This is the left leg of a bridge that carries the operator's panel over a machine tending cart; 100 are needed a year. From its inner front corner at the cart's rim, with distances outward, back and up, it stands on a welded-in foot plate with M6 screws at 18 outward and 29 and 81 back, has the panel welded to its front from 132 to 358 up and the panel's rib to its inner side at 145, and ends under a 1.5 mm top sheet whose upper face is at 358. A cover on the inner side takes M3 screws at 10 and 100 back, 16 and 115 up, a rear grille takes M3 screws at 12 outward, 148 and 308 up, and an orange acrylic strip behind the outer side, from 6 to 48 back and 49 to 329 up, must show through; the leg may reach 82 outward, and must stand a 250 N push to the rear at its top.

The leg has to be stiff, yet a key must reach the foot screws inside it. A folded column does both: 1.5 mm DC01, laser cut and bent five times, 80 wide, 110 deep and 356.5 high, so that the top sheet closes it at 358.

The inner side stays open between two 16 mm returns. The 78 mm gap gives access to both foot screws and to the acrylic strip, and the returns carry the cover's screws. The outer rear corner is bevelled by 30.

If this leg takes the whole push, the moment at the foot is 250 x 0.358 = 90 N m. As a couple between front and rear walls that is about 825 N, or 11 MPa in the 50 mm rear wall.

Six 4.2 mm holes take M3 clinch nuts, since 1.5 mm sheet is too thin for threads. Three slanted windows, 28 wide, show the acrylic; they are cut in the same laser pass.

The part in CadQuery (millimetres):

```python
"""Left leg. The origin is the middle of the cart at the rim's height: the leg's inner front corner lies at (-320, -497, 0), and outward is -x, back +y, up +z."""

import cadquery as cq

CLINCH_HOLE = 4.2
SHEET = 1.5
BRIDGE_H = 358
FASCIA_H = 226
LEG_X, LEG_Y, LEG_BEVEL, LEG_RETURN = (-320, -400), (-497, -387), 30, 16
BEAM_Z = BRIDGE_H - FASCIA_H
LIGHT_Y, LIGHTS = (-484, -456), [(69, 60, 246, 236), (245, 255, 281, 270), (279, 290, 318, 314)]
BACK_H = 192
BACK_SCREW_X = -332

LEG_PLAN = [(LEG_X[0], LEG_Y[0]), (LEG_X[1], LEG_Y[0]), (LEG_X[1], LEG_Y[1] - LEG_BEVEL), (LEG_X[1] + LEG_BEVEL, LEG_Y[1]), (LEG_X[0], LEG_Y[1])]
COVER_SCREWS = [(y, z) for y in (LEG_Y[0] + 10, LEG_Y[1] - 10) for z in (16, BEAM_Z - 17)]
BACK_SCREW_Z = (BEAM_Z + 16, BEAM_Z + BACK_H - 16)


def make_left_leg():
    height = BRIDGE_H - SHEET
    leg = (
        cq.Workplane("XY")
        .polyline(LEG_PLAN)
        .close()
        .extrude(height)
        .edges("|Z")
        .fillet(2 * SHEET)
        .faces("<Z or >Z")
        .shell(-SHEET)
    )

    # Open the inner side between the two returns
    opening = (
        cq.Workplane("XY", origin=(LEG_X[0], sum(LEG_Y) / 2, 0))
        .rect(4 * SHEET, LEG_Y[1] - LEG_Y[0] - 2 * LEG_RETURN)
        .extrude(height)
    )
    leg = leg.cut(opening)

    for heights in LIGHTS:
        light = (
            cq.Workplane("YZ", origin=(LEG_X[1], 0, 0))
            .polyline(list(zip(LIGHT_Y + LIGHT_Y[::-1], heights)))
            .close()
            .extrude(3, both=True)
        )
        leg = leg.cut(light)

    cover_holes = (
        cq.Workplane("YZ", origin=(LEG_X[0], 0, 0))
        .pushPoints(COVER_SCREWS)
        .circle(CLINCH_HOLE / 2)
        .extrude(-SHEET)
    )
    back_holes = (
        cq.Workplane("XZ", origin=(0, LEG_Y[1], 0))
        .pushPoints([(BACK_SCREW_X, z) for z in BACK_SCREW_Z])
        .circle(CLINCH_HOLE / 2)
        .extrude(SHEET)
    )
    return leg.cut(cover_holes).cut(back_holes)


result = make_left_leg()
```
